An instrument box in a mine vehicle is a welded tray of 1.5 mm 5052 aluminium, 250 mm square outside and open on one side, and it needs a stiff rim on which a flat lid can seal. The lid and its 1.5 mm rubber gasket are 250 mm square too, with sixteen holes for M4 screws, 58 mm apart along a square of 232 mm about the box's centre. Fitters must reach M5 screws in the tray's floor, 95 mm from the centre both ways, so at least 200 mm square has to stay open. There is dust and dripping water, but no load beyond the gasket's. Four rims are made a year.

Tray walls of 1.5 mm are too thin to hold screws or to seat a gasket. I add a flat frame of 3 mm 5052, the tray's own alloy, cut by laser and welded onto the walls' edges.

It is 250 mm square outside and 16 mm wide, which leaves a window of 218 mm: enough to reach the floor screws. The window's corners have a radius of 6 mm.

The sixteen holes are 5.4 mm, for self-clinching M4 nuts pressed in from inside once the box is welded. Threads cut in 3 mm of soft aluminium would wear with repeated opening. The screw line lies 9 mm from the outer edge, so that a nut 7.9 mm across clears the tray's wall by 3.5 mm and still has 3 mm to the window.

The part in build123d (millimetres):

```python
"""Box frame."""

from build123d import *

CLINCH_NUTS = {4: (5.4, 7.9), 5: (6.4, 8.7)}  # self-clinching, by thread: hole and body
BOX = 250
BOX_FRAME_T = 3
BOX_FRAME_WIDTH = 16
LID_SCREWS = [Rot(0, 0, a) * Pos(x, (BOX - BOX_FRAME_WIDTH) / 2 - 1) for a in range(0, 360, 90) for x in (-116, -58, 0, 58)]


def pierce(d, *places, reach=9):
    """Holes through a wall."""
    with Locations(*places):
        Cylinder(d / 2, 2 * reach, mode=Mode.SUBTRACT)


thickness = BOX_FRAME_T
hole = CLINCH_NUTS[4][0]
window = True

with BuildPart() as plate:
    with BuildSketch():
        RectangleRounded(BOX, BOX, 2)
        if window:
            RectangleRounded(BOX - 2 * BOX_FRAME_WIDTH, BOX - 2 * BOX_FRAME_WIDTH, 6, mode=Mode.SUBTRACT)
    extrude(amount=thickness)
    pierce(hole, *LID_SCREWS)

result = plate.part
```
